The lid closes a robotic mower's tub (IP44) and pockets its lift-out battery; 1,000 a year. Points are x/y: x from the drive axle to the tail, z from the tub's rim.

Tub rim: x -480 to 136, y ±205, corners R55 front, R70 rear; 4 mm soft cord in a 3 mm groove. Its bosses: y ±217, x -410 to 60 every 94; -492/±42, -492/±125, 148/±42, 148/±125.

Battery: 3.8 kg, 84×196, lower corners of the wide faces R9, centre -23/0, underside z -48; plug 16×36 below, screws -23/±28. Drain pipe: -55/0, top z -61.5, under a 6 mm foam ring. Lift drive: x -355 to -158, y ±90, top z 71.

On z 10: upper housing, screws -456/±45, -340/±157, -170/±157, -40/±157, 71/0; shell posts, M6 in pressed-in inserts 7 mm across and 10 long, -387/±185, 70/±185; stop brackets, 104/±84, 120/±84; speaker, -105/-86, -105/-138. Openings: cables 22×50 -388/0, vent 12 -105/110, switch lead 8 42/-62. Bump sensors hang under -430/±172.

One piece has to be cover, battery pocket and mounting deck, so I mould it in PP-GF30 with 3 mm walls and let the bosses come with it. The flange squeezes the 4 mm cord by 1 mm. Each screw has an ear with two gussets.

A hood rises to z 76, which leaves 2 mm over the lift drive. The battery stands on ribs, 6 mm above the pocket's floor, and the plug sits on a pedestal, so water runs past both to a 6 mm drain hole. The pocket's underside, at z -57, presses the foam ring from 6 to 4.5 mm.

An 8 mm collar round the pocket keeps rain on the deck out of it. Six ribs with ramps centre the battery, with 0.3 mm of play a side at the bottom, before its contacts meet. The play grows to 0.6 mm at the foot of the ramps, which gives the ribs half a degree of draft. Where the battery reaches its full width, 9 mm above its underside, they leave 0.44 mm a side, 0.87 mm in all. Battery and pocket, both moulded, can each be some 0.3 mm off over 196 mm, so a large battery in a small pocket still has 0.27 mm; with 0.1 mm a side at the bottom and the same draft, it would be 0.13 mm too wide and jam. Ribs under the deck stiffen it between the bosses.

Four grooves, 1 mm deep, drain the deck under the upper housing's foot. The rear two are at x -75, clear of the speaker: at -105/-148 its ear would cover the 8 mm of the groove that lie inside the housing, and all but shut it.

The model, in build123d:

```python
"""Lid. Heights count from the ground here: the tub's rim is at z 252."""

import math
from functools import cache
from build123d import *

def tan(degrees):
    return math.tan(math.radians(degrees))


def both(corners):
    """Corners on the +y side, and their mirror images."""
    return [*corners, *((c[0], -c[1], *c[2:]) for c in reversed(corners) if c[1])]


def box(x0, x1, y0, y1, r=0):
    return [(x0, y0, r), (x1, y0, r), (x1, y1, r), (x0, y1, r)]


ADD = Mode.ADD
CUT = Mode.SUBTRACT
SIDES = (-1, 1)
WALL = 3
DRAFT = 1
CORNER, TIGHT_CORNER = WALL / 2, 0.5  # inside radii of the mouldings: between walls, and where another piece sits in the corner
LID_Z = 262
SEAM_Z = 252
POSTS = [(x, s * 185) for x in (-387, 70) for s in SIDES]
BUMP_MAGNETS = [(-430, s * 172) for s in SIDES]
HOUSING_SCREWS = [(x, s * y) for x, y in ((-456, 45), (-340, 157), (-170, 157), (-40, 157)) for s in SIDES] + [(71, 0)]
BATTERY_X = -23
BATTERY_SIZE = (84, 196, 182)
BATTERY_Z = 204
PLUG_Z = BATTERY_Z - 11
PLUG_BODY = (8, 18)
POCKET_COLLAR = 8
SUMP_Z, PEDESTAL, PACK_RESTS = BATTERY_Z - 6, (17, 39), (-70, 70)  # the pocket's floor lies below pack and plug: its height, half sizes of the plug's pedestal, ribs that carry the pack
PACK_GUIDES = [(SUMP_Z - 1, 0.3), (BATTERY_Z + 28, 0.6), (BATTERY_Z + 42, 2.4)]  # (z, play) of the ribs that centre the pack before its socket meets the blades; a large pack in a small pocket takes up 0.3 of it
DRAIN_AT, DRAIN_D, DRAIN_SEAL = (-55, 0), 6, (12, 22, 6)  # the pocket drains down a standpipe through the tub; the foam ring between them is squeezed by a quarter
TUB = both([(-480, 205, 55), (136, 205, 70)])
LID_SCREWS = [(x, s * 217) for x in range(-410, 61, 94) for s in SIDES] + [(x, s * y) for x in (-492, 148) for y in (42, 125) for s in SIDES]
LID_EAR = (12, 6.5, 7, 2.2)  # half width, reach past the screw, half spacing and thickness of its two gussets
HOOD, HOOD_Z = box(-360, -136, -98, 98, 20), 328
GROMMET = (-388, 22, 50)  # x, length, width
LID_DRAINS = [(x, s * 148) for x in (-260, -75) for s in SIDES]  # clear of the speaker's ears
SWITCH_GROMMET = (42, -62)
VENT_AT, SPEAKER_AT, SPEAKER_EARS = (-105, 110), (-105, -112), 26
SHELL_STOPS = [(128, s * 84) for s in SIDES]
SHELL_STOP_SCREWS = [(-24, 0), (-8, 0)]
HALL_SCREWS = [(0, s * 19) for s in SIDES]
HALL_GAP = 7


def peg(d, root, tip, mode=ADD, draft=DRAFT):
    """A moulded post or cored hole along z at the current locations: d across at its tip, wider at its root."""
    wide = d + 2 * abs(tip - root) * tan(draft)
    with Locations((0, 0, (root + tip) / 2)):
        Cone(*((wide / 2, d / 2) if root < tip else (d / 2, wide / 2)), abs(tip - root), mode=mode)


def rod(d, z0, z1, mode=ADD):
    """A cylinder along z at the current locations."""
    with Locations((0, 0, (z0 + z1) / 2)):
        Cylinder(d / 2, abs(z1 - z0), mode=mode)


def rounded(corners, grow=0):
    """A face from corners (x, y) or (x, y, radius), grown outward by grow."""
    spots = [Vector(c[0], c[1]) for c in corners]
    hand = math.copysign(1, sum(a.cross(b).Z for a, b in zip(spots, spots[1:] + spots[:1])))
    arcs = []
    for k, c in enumerate(corners):
        back, on = (spots[k] - spots[k - 1]).normalized(), (spots[(k + 1) % len(spots)] - spots[k]).normalized()
        a, b = (Vector(v.Y, -v.X) * hand for v in (back, on))
        at = spots[k] + (a + b) * (grow / (1 + a.dot(b)))
        if len(c) < 3 or not c[2]:
            arcs.append([at])
            continue
        r = max(c[2] + grow * math.copysign(1, back.cross(on).Z * hand), 0.4)
        half = math.acos(back.dot(on)) / 2
        arcs.append([at - back * (r * math.tan(half)), at + (on - back).normalized() * (r / math.cos(half) - r), at + on * (r * math.tan(half))])
    edges = []
    for arc, following in zip(arcs, arcs[1:] + arcs[:1]):
        edges += [Edge.make_three_point_arc(*arc)] if len(arc) > 1 else []
        edges.append(Edge.make_line(arc[-1], following[0]))
    return Face(Wire(edges))


def tapered(corners, root, tip, grow=0, draft=DRAFT, plane=Plane.XY):
    """A drafted prism: the outline, grown by grow, at its tip, and wider at its root."""
    ends = [(root, grow + abs(tip - root) * tan(draft)), (tip, grow)]
    return Solid.make_loft([(plane.offset(z) * rounded(corners, g)).outer_wire() for z, g in ends], ruled=True)


def prism(corners, z0, z1, plane=Plane.XY, grow=0):
    return Solid.extrude(plane.offset(z0) * rounded(corners, grow), plane.z_dir * (z1 - z0))


def rib(a, b, root, tip, thick=1.6):
    """A drafted rib from a to b in plan."""
    a, b = Vector(a), Vector(b)
    side = Vector(0, 0, 1).cross(b - a).normalized() * (thick / 2)
    return tapered([tuple(p)[:2] for p in (a - side, b - side, b + side, a + side)], root, tip, draft=0.6)


def inside_corners(part, least=40, looking=0):
    """The edges at which two faces of a part meet in a hollow and turn by least degrees or more; looking: 1 for those that open upward only, -1 downward."""
    normals, corners = {}, ShapeList()
    for face in part.faces():
        for edge in face.edges():
            normal = face.normal_at(edge @ 0.5)
            other = normals.setdefault(edge, normal)
            if normal.get_angle(other) > least and normal.cross(other).dot(edge % 0.5) < 0 and (normal + other).Z * looking >= 0:
                corners.append(edge)
    return corners


def level(z):
    """Picks the edges that lie at the height z."""
    return lambda edge: all(abs((edge @ t).Z - z) < 0.01 for t in (0, 0.5, 1))


def across(face, half=400):
    """A side outline (x, z), extruded across the whole width."""
    return Solid.extrude(Plane.XZ.offset(-half) * face, (0, -2 * half, 0))


BATTERY_BAY = box(BATTERY_X - BATTERY_SIZE[0] / 2, BATTERY_X + BATTERY_SIZE[0] / 2, -BATTERY_SIZE[1] / 2, BATTERY_SIZE[1] / 2, 3)


def shifted(spots, by):
    return [(x + by[0], y + by[1]) for x, y in spots]


def shifted_box(middle, half, r=0):
    return box(middle[0] - half[0], middle[0] + half[0], middle[1] - half[1], middle[1] + half[1], r)


DRAIN_TOP = SUMP_Z - WALL - 0.75 * DRAIN_SEAL[2]


def pilots(spots, root, tip, d, deep):
    """Bosses for thread-forming screws of diameter d, with their pilot holes."""
    with Locations(*spots):
        peg(2.1 * d, root, tip, draft=0.6)
        peg(0.77 * d, tip, tip + math.copysign(deep, root - tip), CUT, 0.5)


def lid_form(wall=0):
    with BuildPart() as form:
        add(tapered(TUB, SEAM_Z - 5 - wall if wall else SEAM_Z, LID_Z - wall, -3.6 - min(wall, 2.4)))
        add(tapered(HOOD, LID_Z - 4, HOOD_Z - wall, -wall, 2))
        add(pocket(wall), mode=CUT)
    return form.part


def pocket(wall=0, top=LID_Z + 1):
    """The room for the pack, grown by wall; the plug stands on a pedestal, above any water."""
    return tapered(BATTERY_BAY, top, SUMP_Z - wall, 0.9 + wall).cut(tapered(shifted_box((BATTERY_X, 0), PEDESTAL, 5), SUMP_Z - wall - 1, BATTERY_Z - wall, -wall))


def pack_guides():
    """Six ribs on the pocket's walls, with ramps at their tops."""
    deep, wide = (v / 2 + 2.5 for v in BATTERY_SIZE[:2])
    low, high = PACK_GUIDES[0][0], PACK_GUIDES[-1][0]
    with BuildPart() as guides:
        add([rib((BATTERY_X - deep, y), (BATTERY_X + deep, y), low, high) for y in PACK_RESTS] + [rib((BATTERY_X, -wide), (BATTERY_X, wide), low, high)])
        loft([Plane.XY.offset(z) * rounded(BATTERY_BAY, play) for z, play in PACK_GUIDES], ruled=True, mode=CUT)
    return guides.part


def lid_ear(x, y):
    """A screw ear of the lid, with two gussets up its wall."""
    half, past, apart, thick = LID_EAR
    gusset = across(rounded([(-17, SEAM_Z + 1), (past - 1, SEAM_Z + 1), (past - 1, SEAM_Z + WALL + 1), (-12, LID_Z - 0.5), (-17, LID_Z - 0.5)]))
    with BuildPart() as ear:
        add(tapered(box(-17, past, -half, half, 4), SEAM_Z, SEAM_Z + WALL))
        add([gusset & rib((-17, s * apart), (past - 1.5, s * apart), SEAM_Z, LID_Z, thick) for s in SIDES])
    return ear.part.moved(Location((x, y), math.copysign(90, y) if abs(y) > TUB[0][1] else 180 * (x < 0)))


def hall_screws(at):
    return [(at[0] + u, at[1] + v) for u, v in HALL_SCREWS]


def grommet_outline():
    x, long, wide = GROMMET
    return box(x - long / 2, x + long / 2, -wide / 2, wide / 2, 6)


SPEAKER_SCREWS = [(SPEAKER_AT[0], SPEAKER_AT[1] + s * SPEAKER_EARS) for s in SIDES]
STOP_SCREWS = [spot for at in SHELL_STOPS for spot in shifted(SHELL_STOP_SCREWS, at)]
PLUG_SCREWS = [(BATTERY_X, s * 28) for s in SIDES]


@cache
def make_lid():
    under = LID_Z - WALL + 1
    with BuildPart() as lid:
        add(lid_form())
        add([tapered(TUB, SEAM_Z, SEAM_Z + WALL, 6.4), tapered(TUB, SEAM_Z + 1, SEAM_Z - 5, -3.7)])  # flange and locating lip
        fillet(inside_corners(lid.part).filter_by(level(SEAM_Z)), TIGHT_CORNER)
        fillet(inside_corners(lid.part).filter_by(level(SEAM_Z + WALL)), CORNER)
        add([lid_ear(x, y) for x, y in LID_SCREWS])
        add(lid_form(WALL), mode=CUT)
        add(pocket(WALL, SEAM_Z))
        add(tapered(BATTERY_BAY, LID_Z - 1, LID_Z + POCKET_COLLAR, 4.6))  # keeps rain on the lid out of the pocket
        add(pocket(0, LID_Z + POCKET_COLLAR + 1), mode=CUT)
        corners = inside_corners(lid.part)
        fillet([edge for z in (SUMP_Z, BATTERY_Z - WALL, LID_Z - WALL, LID_Z, HOOD_Z - WALL) for edge in corners.filter_by(level(z))], CORNER)
        add(pack_guides())
        add([rib((BATTERY_X - 30, y), (BATTERY_X + 30, y), SUMP_Z - 1, BATTERY_Z, 2) for y in PACK_RESTS])
        with Locations(DRAIN_AT):
            rod(DRAIN_D, SUMP_Z + 1, DRAIN_TOP, CUT)
        with BuildPart():  # ribs and bosses
            add([rib((-405, s * 130), (95, s * 130), under, under - 12, 1.8) for s in SIDES])
            add([rib((x, s * 104), (x, s * 199.6), under, under - 10, 1.8) for x in (-300, -200, -80, 30) for s in SIDES])
            add([rib((x, -130), (x, 130), under, under - 10, 1.8) for x in (-405, 95)])
            with Locations(*HOUSING_SCREWS, *STOP_SCREWS, *SPEAKER_SCREWS):
                peg(8.4, under, LID_Z - 14)
            with Locations(*POSTS):
                peg(13, under, LID_Z - 14)
            pilots([spot for at in BUMP_MAGNETS for spot in hall_screws(at)], under, LID_Z - WALL - HALL_GAP, 2.9, 8.4)
            pilots(PLUG_SCREWS, BATTERY_Z - 2, PLUG_Z, 3.5, 9.5)
        with BuildPart(mode=CUT):
            with Locations(*LID_SCREWS):
                rod(4.6, SEAM_Z - 1, SEAM_Z + WALL + 1)
            with Locations(*HOUSING_SCREWS, *STOP_SCREWS, *SPEAKER_SCREWS):
                peg(3.25, LID_Z, LID_Z - 12, draft=0.5)
            with Locations(*POSTS):
                rod(7, LID_Z - 11.5, LID_Z)
            with Locations(VENT_AT):
                rod(12, LID_Z - 4, LID_Z + 1)
            with Locations(SWITCH_GROMMET):
                rod(8, LID_Z - 4, LID_Z + 1)
            add(prism(grommet_outline(), LID_Z - 4, LID_Z + 1))
            add([prism(box(x - 5, x + 5, y - 12, y + 12, 4), LID_Z - 1, LID_Z + 1) for x, y in LID_DRAINS])  # they pass under the housing's foot
            add(prism(shifted_box((BATTERY_X, 0), PLUG_BODY), BATTERY_Z - 4, BATTERY_Z + 1, grow=0.2))
    return lid.part


result = make_lid()
```
